- Closes the forearm's fork round a robot's elbow on the side away from the servo, and carries the idler bearing there.
- Datum: middle of the elbow's axis; x toward the servo's horn, z up with the forearm hanging, mm.
- Elbow bulb: a barrel of 22.5 radius, its side face at x −22.3, with rounded rims. The forearm swings 100° round it. Above z 17.5 the elbow's housing juts out over the cheek, to x −27.
- Bearing: 14 outside, 4 wide, from x −23.1 to −27.1, on a pin in the bulb.
- Fork: flat joint at x −13, with holes for 2.9 thread-forming screws at y ±6, z −29. Its outside has half axes (x, y) of 20 × 15 at z −33 and 28 × 14 at z −15, and must run on without a step.
- Forearm with payload: about 3 N, shared with the horn's side.
- Four a year, painted.

A one-piece fork couldn't pass over the horn on one side and the idler pin on the other, so this cheek comes off. It goes on last, along the axis, and two screws hold it from outside with their heads sunk.

The load is only a few newtons, so shape decides. The outside continues the fork's curves, and the arm at the axis is a 16 mm radius disc with rounded edges, which turns 1.5 mm below the housing's overhang. The inside keeps 0.8 mm from the bulb all round, which covers print and paint tolerances through the whole swing. Printed PA12 suits that form at four a year.

At the axis the cheek is 5.4 mm thick, enough for the 4 mm bearing. The seat goes right through, so it can be reamed after printing. At 14.05 mm it leaves a thin gap for glue, and no pressing force passes through the small bearing. A chamfer leads the bearing in.

CAD program (CadQuery, mm):

```python
"""Elbow cheek."""

import math
import cadquery as cq

WALL = 3
TAPPING_CLEAR = 3.3
TAPPING_HEAD = 6.2
LEAD_IN = 0.5
BEARING_MR148 = (8, 14, 4)
FORK_L = 38
FORK = ((-FORK_L, 15, 15, 2), (-33, 20, 15, 2.4), (-26, 25.5, 14.5, 3.2), (-15, 28, 14, 4), (0, 28.2, 14, 4.5))
BARREL_R, BARREL_X, ELBOW_GAP, ELBOW_HALF, CHEEK_R = 22.5, 22.3, 0.8, 28.5, 16
FORK_SPLIT = -13
FORK_SCREWS = [(-6, -29), (6, -29)]
IDLER_GLUE = 0.05


def holes(x, points, d, depth):
    return cq.Workplane("YZ", origin=(x, 0, 0)).pushPoints(points).circle(d / 2).extrude(-depth)


def oval(a, b, n, z=0):
    """A full-bodied ellipse: n = 2 is plain, 4 nearly square."""
    rays = [(math.cos(t), math.sin(t)) for t in (math.pi / 2 + k * math.pi / 14 for k in range(28))]
    points = [cq.Vector(a * c * r, b * s * r, z) for c, s in rays for r in [(abs(c) ** n + abs(s) ** n) ** (-1 / n)]]
    return cq.Wire.assembleEdges([cq.Edge.makeSpline(points, periodic=True, parameters=list(range(29)))])


def evened(rows, count):
    """Rows at even steps, on curves that pass through the given ones and never overshoot them."""
    steps = [math.hypot(b[0] - a[0], max(abs(v - u) for u, v in zip(a[1:3], b[1:3]))) for a, b in zip(rows, rows[1:])]
    rates = [[(v - u) / h for u, v in zip(a, b)] for a, b, h in zip(rows, rows[1:], steps)]
    slopes = [rates[0], *([2 * p * q / (p + q) if p * q > 0 else 0 for p, q in zip(a, b)] for a, b in zip(rates, rates[1:])), rates[-1]]
    out = []
    for i in range(count):
        s, k = i * sum(steps) / (count - 1), 0
        while k < len(steps) - 1 and s > steps[k]:
            s, k = s - steps[k], k + 1
        t, h = s / steps[k], steps[k]
        out.append([(1 + 2 * t) * (1 - t) ** 2 * a + t * (1 - t) ** 2 * h * p + t * t * (3 - 2 * t) * b + t * t * (t - 1) * h * q
                    for a, b, p, q in zip(rows[k], rows[k + 1], slopes[k], slopes[k + 1])])
    return out


def body(rows, count=20):
    """A smooth solid through rows."""
    return cq.Workplane(obj=cq.Solid.makeLoft([oval(a, b, n, z) for z, a, b, n in evened(rows, count)]))


def drum(r, length, rounding):
    """A cylinder along x with rounded rims."""
    return (
        cq.Workplane("XY")
        .cylinder(length, r)
        .edges("%CIRCLE")
        .fillet(rounding)
        .rotate((0, 0, 0), (0, 1, 0), 90)
    )


def barrel(grow=0):
    return drum(BARREL_R + grow, 2 * (BARREL_X + grow), 6 + grow)


def fork_shell():
    """Fork and idler cheek as one."""
    inner = BARREL_X + ELBOW_GAP
    low = (True, True, False)
    return (
        drum(CHEEK_R, 2 * ELBOW_HALF, 3)
        .union(body(FORK, count=10))
        .cut(cq.Workplane("XY", origin=(0, 0, -16)).box(2 * inner, 60, 46, centered=low))
        .cut(cq.Workplane("XY", origin=(0, 0, -18.5)).box(2 * (inner - 3), 60, 18.5, centered=low))
        .cut(barrel(ELBOW_GAP))
    )


def make_elbow_cheek():
    bore = BEARING_MR148[1] + IDLER_GLUE
    other_side = cq.Workplane("XY", origin=(FORK_SPLIT, 0, 0)).box(60, 80, 80, centered=(False, True, True))
    # Chamfer at the mouth of the bearing's hole
    lead_in = cq.Solid.makeCone(
        bore / 2 + LEAD_IN, bore / 2 - LEAD_IN, 2 * LEAD_IN,
        cq.Vector(-BARREL_X - ELBOW_GAP, 0, 0), cq.Vector(-1, 0, 0),
    )
    return (
        fork_shell()
        .cut(other_side)
        .cut(holes(-BARREL_X, [(0, 0)], bore, ELBOW_HALF))
        .cut(cq.Workplane(obj=lead_in))
        .cut(holes(FORK_SPLIT, FORK_SCREWS, TAPPING_CLEAR, 20))
        .cut(holes(FORK_SPLIT - WALL, FORK_SCREWS, TAPPING_HEAD, 20))
    )


result = make_elbow_cheek()
```
